- Closes an opening in the side of a seat plinth that houses a battery and its wiring.
- The opening is 400 wide and 90 high, between profiles 30 mm deep. Datum: its middle, on the profiles' outer face.
- Behind it stand two upright bars with M4 threads at ±186 across and ±31 up. Their front faces lie 11 behind the datum face.
- Nothing may stand out past the profiles, screw heads (2.2 high) included, since riders step past.
- Loads: knocks from shoes.
- It must come off for service with one key.
- Quantity: 2 a year, indoors. No moulds can be paid for.

With 11 mm from the bars to the outer face and 2.2 needed for the screw heads, the panel can be up to 8.8 thick. I use 8 mm black ABS sheet. It takes knocks without denting, needs no paint, and doesn't conduct if a lead inside comes loose.

At two a year it is CNC-routed from flat sheet, with no mould. It must not be laser-cut: ABS this thick melts and can catch fire, and its fumes are poisonous. The outline is 399.6 × 89.6, which leaves 0.2 at each edge so that it drops into the opening without filing. The corners are rounded to 2.

Four 4.5 holes at ±186 and ±31 match the threads in the bars. Four button screws of one size hold the panel, so one key takes it off. The heads finish 0.8 inside the profiles' faces.

The model, in CadQuery:

```python
"""Plinth rear side panel.

Origin: the middle of its back, which lies on the bars, 11 behind the profiles' outer face. X across, y up, z outward.
"""

import cadquery as cq

DECK_Z = 570
BOX = 30
LEVELS = [DECK_Z + BOX / 2 + rise for rise in (0, 120, 220, 320)]
LOW_H = LEVELS[1] - LEVELS[0] - BOX
POSTS_X = (-815, -385, -50)
PANEL_T = 8
PANEL_EDGE = 14
CLEAR = {3: 3.4, 4: 4.5, 5: 5.5, 6: 6.6, 8: 9}

w, h = POSTS_X[1] - POSTS_X[0] - BOX, LOW_H

result = (
    cq.Workplane("XY")
    .box(w - 0.4, h - 0.4, PANEL_T, centered=(True, True, False))
    .edges("|Z")
    .fillet(2)
    .faces(">Z")
    .workplane(origin=(0, 0, PANEL_T))
    .rarray(w - 2 * PANEL_EDGE, h - 2 * PANEL_EDGE, 2, 2)
    .hole(CLEAR[4])
)
```
